On the idle side of a pitch axis, this part carries an encoder ring and the magnets for limits and home. Distances are from the shaft's shoulder, outwards.
- Shaft: Ø26 seat with a key 8 wide, 3 proud, centred at 20; beyond it M25 × 1.5 for a Ø38 lock nut.
- Encoder ring: 75 outside, 55 bore, 10 long, at 20.8 to 30.8, six M3 screws on Ø65 from the shoulder side.
- Two opposite, averaged readheads: from radius 38.3 outwards, at 19.8 to 31.8.
- Fixed plate: bore Ø48, from 3.8 to 11.8.
- Hall board: face at 46.8, needing a 3.4 gap. Limit switches at radius 36.4, 16° either side of the board's middle, must see a 4 × 3 magnet strip from −42° to +82°. Home is a Ø5 × 3 magnet at radius 42, facing the board's middle at 0°. The key then stands 90° anticlockwise from it, seen from the shaft's end, and positive pitch turns the shaft clockwise.
- No stop load. 40 a year.

It carries only a ring and magnets, so 6061 is strong enough. I turn it, with bore and ring seat in one chucking so that the ring runs true. The hub's seat and the ring's pilot each have 0.03 of play and could together still shift the ring 0.03 mm, 165 arcsec at this radius, but the averaged readheads cancel that.

A Ø40 nose passes through the fixed plate with 4 mm all round. The ring sits on a 4 mm pilot against a face at 30.8. Behind that face the hub stays at Ø75 for 2.5 mm before it widens to Ø92, because the readheads stand 1 mm past the ring and need to clear the rim.

The end face lies at 43.4, which gives the 3.4 gap. In it a slot 4.2 wide and 3 deep takes the strip over about 153° of arc, and a pocket takes the home magnet. The M3 holes end 1.6 short of the slot. The keyway is broached right through.

CAD program (CadQuery, mm):

```python
"""Encoder hub."""

import math
import cadquery as cq

FIT = 0.03  # play of a pilot, off the shaft
LEAD = 0.5  # lead-in chamfer
BREAK = 0.3  # broken edge
THREAD_PITCH = {2.5: 0.45, 3: 0.5, 4: 0.7, 5: 0.8, 6: 1}  # ISO 261 coarse
PITCH_LIMITS = (-42, 82)
IDLE_B = 14
PITCH_RING = (75, 55, 65)
RING_H = 10
HEAD_H = 12
HEAD_DROP = (HEAD_H - RING_H) / 2
HUB_KEY = (8, 7, 25)
LIMIT_STANDOFF = 35
MAGNET_D, MAGNET_H, MAGNET_STRIP = 5, 3, 4
BRACKET_T = 8
AXIS_RING_PILOT = 4
ARM_X, ARM_T = 164, 16
ARM_FACE = ARM_X + ARM_T
IDLE_X = 174
IDLE_HOUSING_T = 41
STOP_X = IDLE_X + IDLE_B
STOP_NOSE_L = 5
STOP_T = 24
STOP_PLAY = 0.2
HEAD_PLATE_X = ARM_FACE + IDLE_HOUSING_T
HEAD_PLATE_T = 8
PITCH_TRACK = 35
HALL_GAP = 3.4  # from a limit board to the face that carries its magnets
HUB_X, HUB_BORE, HUB_NOSE, HUB_D, HUB_STEP = STOP_X + STOP_NOSE_L + STOP_T + STOP_PLAY, 26, 40, 92, 2.5
HUB_RING = HEAD_PLATE_X + HEAD_PLATE_T + BRACKET_T + HEAD_DROP + RING_H - HUB_X
HUB_L = HEAD_PLATE_X + HEAD_PLATE_T + LIMIT_STANDOFF - HALL_GAP - HUB_X
HUB_KEYWAY = 16.3
LIMIT_ROW, LIMIT_SPREAD, HOME_ROW, HALL_REACH = -6, 10, 1, 1  # from the Hall board's middle: the limit switches' row (toward the axis), their distance to either side, and home's row (outward); then how far past the strip's end each limit switch opens


def polar(r, angle):
    return r * math.cos(math.radians(angle)), r * math.sin(math.radians(angle))


def core_depth(size, depth):
    """The tapping drill goes three pitches past a blind thread."""
    return depth + 3 * THREAD_PITCH[size]


def bevelled(section):
    """The outline (radius, z) of a section whose corners are (diameter, z) or (diameter, z, chamfer)."""
    corners, outline = [cq.Vector(c[0] / 2, c[1]) for c in section], []
    for k, (c, here) in enumerate(zip(section, corners)):
        sides = (corners[k - 1], corners[(k + 1) % len(corners)])
        outline += [here + (side - here).normalized() * c[2] for side in sides] if len(c) > 2 else [here]
    return [(p.x, p.y) for p in outline]


def magnet_arc(track, board, turns):
    """Radius, start and end of the strip that covers both limit switches until it has made one of these turns."""
    r, aside = math.hypot(track, LIMIT_SPREAD), math.degrees(math.atan(LIMIT_SPREAD / track))
    beyond = aside - math.degrees(HALL_REACH / r)
    return r, board - beyond - max(turns), board + beyond - min(turns)


PITCH_ARC = magnet_arc(PITCH_TRACK, 0, [-turn for turn in PITCH_LIMITS])
MAGNET_SLOT = MAGNET_STRIP + 0.2


def magnet_slot(arc, z):
    r, start, end = arc
    half, middle = MAGNET_SLOT / 2, (start + end) / 2
    (x0, y0), (x1, y1) = polar(r, start), polar(r, end)
    (dx0, dy0), (dx1, dy1) = polar(half, start - 90), polar(half, end + 90)
    return (
        cq.Workplane("XY", origin=(0, 0, z))
        .moveTo(*polar(r + half, start))
        .threePointArc(polar(r + half, middle), polar(r + half, end))
        .threePointArc((x1 + dx1, y1 + dy1), polar(r - half, end))
        .threePointArc(polar(r - half, middle), polar(r - half, start))
        .threePointArc((x0 + dx0, y0 + dy0), polar(r + half, start))
        .close()
    )


def home_spot(track, board):
    return [polar(track - LIMIT_ROW + HOME_ROW, board)]


HUB_SECTION = [(HUB_BORE, 0, LEAD), (HUB_NOSE, 0, LEAD), (HUB_NOSE, HUB_RING - AXIS_RING_PILOT), (PITCH_RING[1] - FIT, HUB_RING - AXIS_RING_PILOT, LEAD), (PITCH_RING[1] - FIT, HUB_RING),
               (PITCH_RING[0], HUB_RING, BREAK), (PITCH_RING[0], HUB_RING + HUB_STEP), (HUB_D, HUB_RING + HUB_STEP, LEAD), (HUB_D, HUB_L, BREAK), (HUB_BORE, HUB_L, LEAD)]
HUB_THREAD, HUB_THREAD_DEPTH = 3, 6.5


def make_encoder_hub():  # carries the ring and the pitch magnets, and no stop torque
    hub = cq.Workplane("XZ").polyline(bevelled(HUB_SECTION)).close().revolve(360, (0, 0, 0), (0, 1, 0))
    keyway = cq.Workplane("XY").box(HUB_KEY[0], HUB_KEYWAY, HUB_L, centered=(True, False, False))
    strip = magnet_slot(PITCH_ARC, HUB_L).extrude(-MAGNET_H)
    pocket = (
        cq.Workplane("XY", origin=(0, 0, HUB_L))
        .pushPoints(home_spot(PITCH_TRACK, 0))
        .circle((MAGNET_D + 0.1) / 2)
        .extrude(-MAGNET_H)
    )
    ring_holes = cq.Workplane("XY", origin=(0, 0, HUB_RING)).polarArray(PITCH_RING[2] / 2, 0, 360, 6)
    threads = ring_holes.circle(HUB_THREAD / 2).extrude(HUB_THREAD_DEPTH, combine=False)
    cores = (
        cq.Workplane("XY", origin=(0, 0, HUB_RING))
        .polarArray(PITCH_RING[2] / 2, 0, 360, 6)
        .circle((HUB_THREAD - THREAD_PITCH[HUB_THREAD]) / 2)
        .extrude(core_depth(HUB_THREAD, HUB_THREAD_DEPTH), combine=False)
    )
    return hub.cut(keyway).cut(strip).cut(threads).cut(cores).cut(pocket)


result = make_encoder_hub()
```
